The hub holds a mecanum wheel's two side plates apart and takes the drive. There are four a car, 4,000 a year, used indoors.

Measure from the wheel's inner face. The plates are 1.5 mm thick, with their outer faces 35 mm apart and bores of 15.2 mm. Each is held by three countersunk M2 x 6 screws on a 23 mm circle, at 60, 180 and 300 degrees. Rollers leave a space 48 mm across for the hub.

The motor's coupling enters from the inner face. It has a 15 mm shoulder that stops against the hub, a hexagon 10 mm across flats and 10 long, then a 9.9 mm pilot that ends 17 mm in. An M4 x 16 cap screw, head 7 mm, with a 9 mm washer, comes from outside into the pilot's thread and must not stand out of the wheel.

The wheel carries 20 N and 0.3 N m, with 8 N sideways at the tread, 37.5 mm from the axle.

Two plates have to run true to one shaft, so everything round is turned from aluminium bar in two set-ups. The body is 32 mm across and 32 mm long between the plates. A 15 mm spigot at each end centres a plate and finishes level with its outer face, so the coupling's shoulder meets the hub and not the thin plate.

Drive and centring are separate. A broached hexagon, 10.1 mm across flats and 10.5 deep, takes the torque. A 10 mm bore beyond it, to 17.5 mm, guides the pilot, and a 1 mm lead-in helps the wheel on.

From outside, a 13 mm mouth 10.5 mm deep hides the screw's head and washer. The web between is 7 mm thick, which leaves 7.7 mm of the screw in the coupling.

Both faces are tapped M2 to 5.5 mm, for screws that reach 4.5 mm in. With the 32 mm body, 3.5 mm of metal stays outside each thread.

The model, in FreeCAD:

```python
"""Wheel hub. The origin is the middle of its length and +z is the wheel's outer side, so the wheel's inner face is z = -17.5."""

import math

import FreeCAD as App
import Part
from FreeCAD import Vector

CLEAR = {2: 2.4, 2.5: 2.9, 3: 3.4, 4: 4.5}  # clearance holes, ISO 273 medium
WHEEL_W = 35
PLATE_T = 1.5
HUB_D, SPIGOT_D, HUB_SCREW_R, HUB_SCREWS, HUB_SCREW_START = 32, 15, 11.5, 3, 60
HUB_MOUTH_D, HUB_MOUTH_DEPTH = 13, 10.5
HUB_BORE, HUB_BORE_DEPTH, HUB_HEX, HUB_HEX_DEPTH = 10, 17.5, 10.1, 10.5
PLATE_SCREW = 2
HUB_THREAD_L, HUB_DRILL_DEPTH, HUB_DRILL_D = 5.5, 7, 1.6
HUB_LEAD_IN = 1
EDGE_BREAK = 0.3
WHEEL_SCREW = 4

face = WHEEL_W / 2
inner = Vector(0, 0, -face)

hub = Part.makeCylinder(HUB_D / 2, WHEEL_W - 2 * PLATE_T, Vector(0, 0, PLATE_T - face))
hub = hub.fuse(Part.makeCylinder(SPIGOT_D / 2, WHEEL_W, inner)).removeSplitter()
rims = [
    e for e in hub.Edges
    if isinstance(e.Curve, Part.Circle)
    and (e.Curve.Radius > SPIGOT_D / 2 + 1 or abs(e.Curve.Center.z) > face - 0.1)
]
hub = hub.makeChamfer(EDGE_BREAK, rims)

# wheel screw hole and its mouth
hub = hub.cut(Part.makeCylinder(CLEAR[WHEEL_SCREW] / 2, WHEEL_W, inner))
hub = hub.cut(Part.makeCylinder(HUB_MOUTH_D / 2, HUB_MOUTH_DEPTH, Vector(0, 0, face - HUB_MOUTH_DEPTH)))

# bore, lead-in and hex socket
hub = hub.cut(Part.makeCylinder(HUB_BORE / 2, HUB_BORE_DEPTH, inner))
hub = hub.cut(Part.makeCone(HUB_BORE / 2 + HUB_LEAD_IN, HUB_BORE / 2, HUB_LEAD_IN, inner))
hex_r = HUB_HEX / 2 / math.cos(math.pi / 6)
corners = [
    Vector(hex_r * math.cos(i * math.pi / 3), hex_r * math.sin(i * math.pi / 3), -face)
    for i in range(6)
]
hexagon = Part.Face(Part.makePolygon(corners + corners[:1]))
hub = hub.cut(hexagon.extrude(Vector(0, 0, HUB_HEX_DEPTH)))

# tapped from both faces
for side in (1, -1):
    for i in range(HUB_SCREWS):
        a = math.radians(HUB_SCREW_START + i * 360 / HUB_SCREWS)
        pos = Vector(HUB_SCREW_R * math.cos(a), HUB_SCREW_R * math.sin(a), side * (face - PLATE_T))
        down = Vector(0, 0, -side)
        hub = hub.cut(Part.makeCylinder(HUB_DRILL_D / 2, HUB_DRILL_DEPTH, pos, down))
        hub = hub.cut(Part.makeCylinder(PLATE_SCREW / 2, HUB_THREAD_L, pos, down))

result = hub.removeSplitter()
Part.show(result)
```
